- Turns with a toy's letter drum and joins five code tracks on a fixed circuit board to a sixth, common track.
- Datum: the face on the drum to which it is fixed, and the drum's axis.
- The gold-plated, greased tracks lie 5.4 mm above that face, and the drum's float changes this by 0.7 mm either way. Their radii are 9.5, 12, 14.5, 17, 19.5 and 22 mm.
- The face has a hole for a 2.6 mm screw, 20 mm to one side of the axis and 15.75 mm from it the other way. Two pegs, 1.5 mm across, stand 5 mm either side of the screw.
- All six must touch on one radial line. About 0.1 N each: more would slow a drum that a baby has to start.
- The drum turns both ways, at any speed a hand can give it.
- 200,000 a year.

The drum's float matters most here: 0.7 mm either way must not change the force much, so the fingers have to be long and soft. Each is 1.5 mm wide, 0.2 mm thick and about 17 mm long, in phosphor bronze. That gives 110,000 x 1.5 x 0.2³ / (4 x 17³) = 0.07 N/mm. The shape is drawn as pressed. Free, the fingers stand about 2 mm higher, which gives some 0.13 N, and the float changes it by only 0.05 N.

All six spring from one foot, 6.4 x 15 mm, which also joins them electrically. The pegs' two holes set the angle, and the screw only clamps. The fingers lie along the direction of travel, and their tips turn away from the board at 35 degrees, so they don't dig in when the drum runs backwards.

One comb-shaped punch frees the fingers, and each bend crosses all six. Silver plating keeps the contact resistance low.

The part in OpenSCAD (millimetres):

```openscad
// Wiper. Six sprung fingers, which join the code tracks to the common one.

$fn = 96;
eps = 0.01;

function polar(radius, angle) = radius * [cos(angle), sin(angle)];

BOARD = 1.6;
CLEAR = 2.9;
STRIP = 0.2;
STRIP_BEND = 0.8;
EYE = 1.6;
SPINE_IN = 17;
WEB_Z = 10;
TRACK_PITCH = 2.5;
FINGER_WIDE = 1.5;
FINGER_LONG = 16;
WIPER_FOOT = 6.4;
TRACKS = [for (k = [0:5]) 9.5 + k * TRACK_PITCH];
WIPER_CREST = [0, SPINE_IN - BOARD - WEB_Z];
TIP = polar(2.5, -35);
// Centre line of a finger, as [x, z]
FINGER = [
    [-FINGER_LONG - 0.8, STRIP / 2],
    [-FINGER_LONG, STRIP / 2],
    WIPER_CREST,
    WIPER_CREST + TIP
];
WIPER_SCREW = [FINGER[0].x - WIPER_FOOT / 2, (TRACKS[0] + TRACKS[5]) / 2];
WIPER_PEGS = [for (y = [-5, 5]) WIPER_SCREW + [0, y]];

function heading(a, b) = atan2(b.y - a.y, b.x - a.x);

function reversed(points) = [for (i = [len(points) - 1:-1:0]) points[i]];

// Arc round one corner, from heading a0 to a1, at distance d left of the spine
function bend(corner, a0, a1, d) =
    let (
        r = STRIP_BEND + STRIP / 2,
        turn = a1 - a0,
        side = sign(turn),
        centre = corner - polar(r * tan(abs(turn) / 2), a0)
            + polar(side * r, a0 + 90),
        steps = ceil($fn * abs(turn) / 360)
    )
    [for (i = [0:steps])
        centre + polar(d - side * r, a0 + turn * i / steps + 90)];

// One face of the strip; its root reaches into the foot by eps
function leaf_side(corners, d) =
    let (
        last = len(corners) - 1,
        a = [for (i = [0:last - 1]) heading(corners[i], corners[i + 1])]
    )
    [
        corners[0] - polar(eps, a[0]) + polar(d, a[0] + 90),
        for (i = [1:last - 1]) each bend(corners[i], a[i - 1], a[i], d),
        corners[last] + polar(d, a[last - 1] + 90)
    ];

module leaf(corners, wide) {
    rotate([90, 0, 0])
        linear_extrude(wide, center = true)
            polygon(concat(
                leaf_side(corners, -STRIP / 2),
                reversed(leaf_side(corners, STRIP / 2))
            ));
}

module foot() {
    linear_extrude(STRIP)
        difference() {
            translate(WIPER_SCREW)
                square([WIPER_FOOT, len(TRACKS) * TRACK_PITCH], center = true);
            translate(WIPER_SCREW)
                circle(d = CLEAR);
            for (peg = WIPER_PEGS)
                translate(peg)
                    circle(d = EYE);
        }
}

union() {
    foot();
    for (r = TRACKS)
        translate([0, r, 0])
            leaf(FINGER, FINGER_WIDE);
}
```
